- Where the two arm frames of a scissor lift cross, a 16 mm shaft joins them. This piece holds the shaft's bush in the inner arm.
- Datum: the crossing point on the inner arm's outer face.
- Arm: 304 stainless flat, 60 mm deep and 12 mm thick. It bends with up to 355 N·m here.
- Outer arm: its face is 2 mm outboard of the datum, and it must not rub on the inner arm.
- Bush: PTFE-lined, 16 x 18 x 20 mm, pressed in. Both sides' bushes must line up across the frame.
- Load: 2.0 kN from the shaft, swinging through 104 degrees at each lift.
- Wet rooms, washed daily. 800 pieces a year.

A 12 mm arm is too thin for a 20 mm bush, so I weld in a 304 boss 20 mm long. The bush is carried over its full length, at 2,000 / (16 x 20) = 6 MPa.

It is turned from bar to 32 mm. That leaves 7 mm of wall round the 18 mm seat, enough to weld to and then ream. The seat is reamed after welding, because heat pulls it out of round and out of line. The hole that the boss needs in the arm is affordable: the net section still has about 6,080 mm3, so 355 N·m gives 58 MPa.

The boss stands 1.5 mm proud of the arm's outer face. That leaves 0.5 mm to the outer arm, so if the frames drift sideways they meet on this small turned face and not along the arms. The other 6.5 mm stands inward, where there is room.

The part in FreeCAD (millimetres):

```python
"""Boss. z = 0 is its inward end and z points outboard; the datum, on the arm's outer face, is at z = 18.5."""

import FreeCAD as App
import Part
from FreeCAD import Vector

BUSH_D = 18
BOSS_D = 32
BOSS_L = 20

boss = Part.makeCylinder(BOSS_D / 2, BOSS_L)
rims = [e for e in boss.Edges if isinstance(e.Curve, Part.Circle)]
boss = boss.makeChamfer(0.5, rims)

result = boss.cut(Part.makeCylinder(BUSH_D / 2, BOSS_L))
Part.show(result)
```
